- Base for the post that guides a welding hose over a robot's forearm.
- Forearm: four spacers of 12 diameter stand 8 high on its top, at 84 x 100, each over an M6 thread. Their centre is the datum. The forearm is 136 wide there. The spacers stand in spot faces; in the middle between them the cast top rises 1 above these, which leaves 7 under the plate.
- Post: foot of 44 diameter on the datum, with an M10 thread in its underside. The post is bolted from below, where a hexagon head 6.4 high has to fit between the spacers.
- Hose: its centre runs 93 above the post's foot and can tug with 100 N in any direction.
- Spatter falls on it, and hands reach past it. 800 a year.

It is a flat plate with five holes: laser-cut from 6 mm S235, tumbled so that no edge cuts a hand, and painted. Nothing needs machining.

The outline is 124 x 124 with corners of 6. It covers all four spacers and stays 6 mm inside the forearm's width at each side. The four 6.6 holes take the M6 screws, and an 11 mm hole in the middle takes the post's M10 bolt. The bolt's head hangs in the 7 mm gap over the middle of the forearm with only 0.6 to spare. The skin there is as cast: where it stands higher than that, it must be ground down under the head, or the plate won't sit on its spacers.

The hose's tug tips the post with 100 x 0.093 = 9.3 N m. Across the middle, less the bolt hole, the plate has 113 x 6² / 6 = 678 mm³, so it sees about 14 MPa. The thickness is there for stiffness under the post more than for strength.

The part in CadQuery (millimetres):

```python
"""Hose plate."""

import cadquery as cq

CLEARANCE = {3: 3.4, 4: 4.5, 5: 5.5, 6: 6.6, 8: 9, 10: 11, 12: 13.5, 16: 18}
HOSE_SCREWS = (84, 100)
HOSE_PLATE_T = 6


def make_hose_plate():
    return (
        cq.Workplane("XY")
        .box(HOSE_SCREWS[0] + 40, HOSE_SCREWS[1] + 24, HOSE_PLATE_T, centered=(True, True, False))
        .edges("|Z")
        .fillet(6)
        .faces(">Z")
        .workplane(origin=(0, 0, 0))
        .hole(CLEARANCE[10])
        .faces(">Z")
        .workplane(origin=(0, 0, 0))
        .rarray(HOSE_SCREWS[0], HOSE_SCREWS[1], 2, 2)
        .hole(CLEARANCE[6])
    )


result = make_hose_plate()
```
